Melt water leaves a freeze dryer, and air returns to it, through a screw-down valve of which this is the body; 200 a year are needed. Along the axis, measured back from the rear face of a 2 mm front panel, it locates in a 25.6 mm D hole with its flat 11.7 mm above the axis, takes an M20 × 1.5 bonnet reaching 12 mm back whose collar bears on the panel's front, a 12.7 mm drain pipe from behind ending at 47 mm, and a 9.5 mm outlet pipe from the left at 36.5 mm. The spindle carries an O-ring of 2.5 mm cord on a 12 mm root, at 23.5 mm when shut, and a 12 mm rubber washer standing 0.5 mm proud of a metal rim (13 to 15 mm across) that stops at 42 mm; the screw and 7 mm steel washer that hold the rubber reach back to 44.9 mm; the spindle opens 4.5 mm forward, closes with up to 1 N·m, and must hold full vacuum against water and 70% ethanol.

Two seals have to run true to one thread, so bore, seat and M20 thread are turned in one chucking, from 316 stainless bar. The steel welds to both pipes and withstands water and ethanol.

The seat is a flat face 42 mm back round an 8 mm hole. The washer seals on it, and the spindle's rim lands on the same face, which limits the squeeze to 0.5 mm. Fully open, the washer lifts 4 mm, and π × 8 × 4 = 100 mm² exceeds the hole's 50 mm². A 0.4 mm chamfer keeps a sharp edge off the rubber.

The 16 mm bore leaves 2 mm for the 2.5 mm cord, a 20% squeeze. In front it widens to 17.2 mm, so the O-ring, 17 mm across when free, enters without being cut. The outlet hole lies between seat and O-ring.

A spigot with a flat stops the body turning as the bonnet is tightened. It is 1.8 mm long, less than the panel's thickness, so the bonnet clamps the panel.

The model, in CadQuery:

```python
"""Valve body. z = 0 is the panel's rear face and z points forward, so distances back are negative; y is up, and -x is left."""

import cadquery as cq

HALF_INCH = (12.7, 1.2, 26)
OUTLET = (9.5, 1.2, 20)
PLAY, SOCKET = 0.1, 10
BODY_D, BODY_L, BORE_D, SEAT_Z, SEAT_D, SIDE_Z = 30, 57, 16, -42, 8, -36.5
BONNET_M = 20
BONNET_L = 12
KEY_H = 1.8
VALVE_KEY = (25, 11.5)
PITCH = 1.5
BONNET_CORE = BONNET_M - PITCH
BONNET_TAP = BONNET_L + 1
SEAT_EDGE = 0.4


def revolved(*profile):
    """A solid of revolution from (diameter, z) points."""
    points = [(d / 2, z) for d, z in profile]
    return cq.Workplane("XZ").polyline(points).close().revolve(360, (0, 0), (0, 1))


def body_outline(key):
    """The outside, from the spigot's front to the back end."""
    return [(key[0], KEY_H), (key[0], 0), (BODY_D - 1, 0), (BODY_D, -0.5), (BODY_D, 0.5 - BODY_L), (BODY_D - 1, -BODY_L)]


def key_flat(key):
    return (
        cq.Workplane("XY")
        .center(0, key[1] + BODY_D / 2)
        .rect(BODY_D, BODY_D)
        .extrude(KEY_H)
    )


def pipe_socket(bore):
    return [(HALF_INCH[0] + PLAY, -BODY_L), (HALF_INCH[0] + PLAY, SOCKET - BODY_L), (bore, SOCKET - BODY_L)]


def valve_bore():
    """From the seat to the core of the bonnet's thread, with a lead-in for the O-ring."""
    return [(SEAT_D, SEAT_Z - SEAT_EDGE), (SEAT_D + 2 * SEAT_EDGE, SEAT_Z), (BORE_D, SEAT_Z), (BORE_D, -17.5), (BORE_D + 1.2, -16), (BONNET_CORE, -16)]


body = revolved(*body_outline(VALVE_KEY), *pipe_socket(SEAT_D), *valve_bore(), (BONNET_CORE, -BONNET_TAP), (BONNET_M, -BONNET_TAP), (BONNET_M, KEY_H))
body = body.cut(key_flat(VALVE_KEY))

side_hole = (
    cq.Workplane("YZ", origin=(-BODY_D / 2, 0, SIDE_Z))
    .circle((OUTLET[0] + PLAY) / 2)
    .extrude(BODY_D / 2)
)

result = body.cut(side_hole)
```
